In a press brake, oil pushes the screw of a depth stop upward into a gearbox. A roller thrust bearing takes that push, and this part fills the gap between the bearing and the box's roof.

- Below it lies the bearing's fixed washer, 42 mm in the bore and 68 mm outside.
- Above it is the roof, with a 46 mm hole in its middle. The pocket round both is 68.5 mm in diameter.
- A 40 mm journal turns through the middle.
- The gap is nominally 3.02 mm high and differs from one gearbox to the next.
- The assembled screw may float up and down by 0.02 mm at most.
- The load is 159 kN, straight up. Nothing turns against the part.
- It sits in grease.
- We need 300 a year.

The part has to carry 159 kN and also take up the tolerances of a whole stack. No fixed thickness can hold 0.02 mm of float when every gap differs. I therefore use a plain ring, turned 3.5 mm thick, and grind it to 0.01 mm less than the gap measured in its own gearbox: 3.01 mm in the nominal one. A blank of 3 mm would have no stock for this: in a gap of 3.2 mm it would leave 0.2 mm of float, ten times the limit. The program builds the blank, before it is ground.

It is turned from C45 and its faces are ground. The outside is 68 mm and the bore 42 mm, the same as the bearing's washer, so the whole washer is backed. That leaves 0.25 mm to the pocket wall and 1 mm to the turning journal.

The roof touches the ring only outside its 46 mm hole, on π/4 × (68² − 46²) = 1,970 mm². The pressure there is 159,000 / 1,970 = 81 MPa, which plain C45 carries without hardening.

The part in FreeCAD (millimetres):

```python
"""Bearing shim."""

import FreeCAD as App
import Part
from FreeCAD import Vector

THRUST_BEARING = (40, 68, 19)
BEARING_SHIM_T = 3
GRINDING_STOCK = 0.5  # the blank is ground to 0.01 less than the gap in its own gearbox

bore = THRUST_BEARING[0] + 2
outside = THRUST_BEARING[1]
length = BEARING_SHIM_T + GRINDING_STOCK

ring = Part.makeCylinder(outside / 2, length).cut(Part.makeCylinder(bore / 2, length))

result = ring
Part.show(result)
```
